One screw locks a gripper into its arm coupler. It enters from the side, pulls the gripper's stud upward, and must still catch the stud when loosened. Distances are from the vertical tool axis.

- Coupler: M8 × 1 thread from 10 to 21 mm, then a 9 mm bore out to the rim at 32.5 mm.
- Stud: 19.96 mm across, with a groove 4 mm high down to a 12 mm neck. Across the groove lies a 90° conical seat, its point at 6.48 mm. Seat and groove are centred 0.3 mm below the screw's axis.
- Duty: about 550 N of lift from 0.8 N m, greased; estimated contact stress 0.7 GPa.
- Release: no drop within the first three turns.
- Brake: an O-ring 6.5 × 1.5 mm, squeezed by a fifth in the 9 mm bore.
- Driven by a flat screwdriver; nothing proud of the rim when tight. 800 a year.

Lift comes from a 90° cone that meets the upper side of the lower-lying seat. At 0.7 GPa it needs a hard, tough steel, so I turn it from 42CrMo4 and blacken it.

Ahead of the cone is a dog point, 3 mm across and 1.8 mm long, which fits the 4 mm groove even 0.3 mm off centre. When tight, its end stands 6.48 mm from the tool axis, clear of the 6 mm neck radius and 3.5 mm inside the stud's surface. At 1 mm pitch that gives 3.5 turns before release.

The O-ring needs a 1.2 mm gap for a fifth of squeeze, so its groove is 9 − 2.4 = 6.6 mm across. The head is 8.6 mm across, and its shoulder stays 2 mm off the end of the bore, so the cone always seats first. A length of 24.5 mm ends 1.5 mm inside the rim. The screwdriver slot is 1.6 mm wide and 1.8 mm deep.

CAD program (CadQuery, mm):

```python
"""Locking screw. Its dog point stands on z = 0."""

import cadquery as cq

EDGE = 0.4
LOCK_HEAD_D, LOCK_HEAD_H, LOCK_SLOT_W, LOCK_SLOT_DEPTH = 8.6, 8, 1.6, 1.8
LOCK_THREAD, LOCK_L, LOCK_DOG_D, LOCK_DOG_L = 8, 24.5, 3, 1.8
LOCK_RELIEF_D, LOCK_RELIEF_W = 6.6, 2
BRAKE_GROOVE_D = 6.6
BRAKE_GROOVE_W = 2
BRAKE_AT = 2.5
LOCK_CONE_END = LOCK_DOG_L + (LOCK_THREAD - LOCK_DOG_D) / 2
LOCK_SHOULDER = LOCK_L - LOCK_HEAD_H

dog, r, head = LOCK_DOG_D / 2, LOCK_THREAD / 2, LOCK_HEAD_D / 2
screw = (
    cq.Workplane("XZ")
    .polyline([(0, 0), (dog - EDGE, 0), (dog, EDGE), (dog, LOCK_DOG_L), (r, LOCK_CONE_END), (r, LOCK_SHOULDER), (head, LOCK_SHOULDER),
               (head, LOCK_L - EDGE), (head - EDGE, LOCK_L), (0, LOCK_L)])
    .close()
    .revolve(360, (0, 0, 0), (0, 1, 0))
)
for d, width, middle in ((LOCK_RELIEF_D, LOCK_RELIEF_W, -LOCK_RELIEF_W / 2), (BRAKE_GROOVE_D, BRAKE_GROOVE_W, BRAKE_AT)):
    groove = (
        cq.Workplane("XY", origin=(0, 0, LOCK_SHOULDER + middle - width / 2))
        .circle(LOCK_HEAD_D)
        .circle(d / 2)
        .extrude(width)
    )
    screw = screw.cut(groove)

slot = (
    cq.Workplane("XY", origin=(0, 0, LOCK_L - LOCK_SLOT_DEPTH))
    .box(2 * LOCK_HEAD_D, LOCK_SLOT_W, LOCK_SLOT_DEPTH, centered=(True, True, False))
)

result = screw.cut(slot)
```
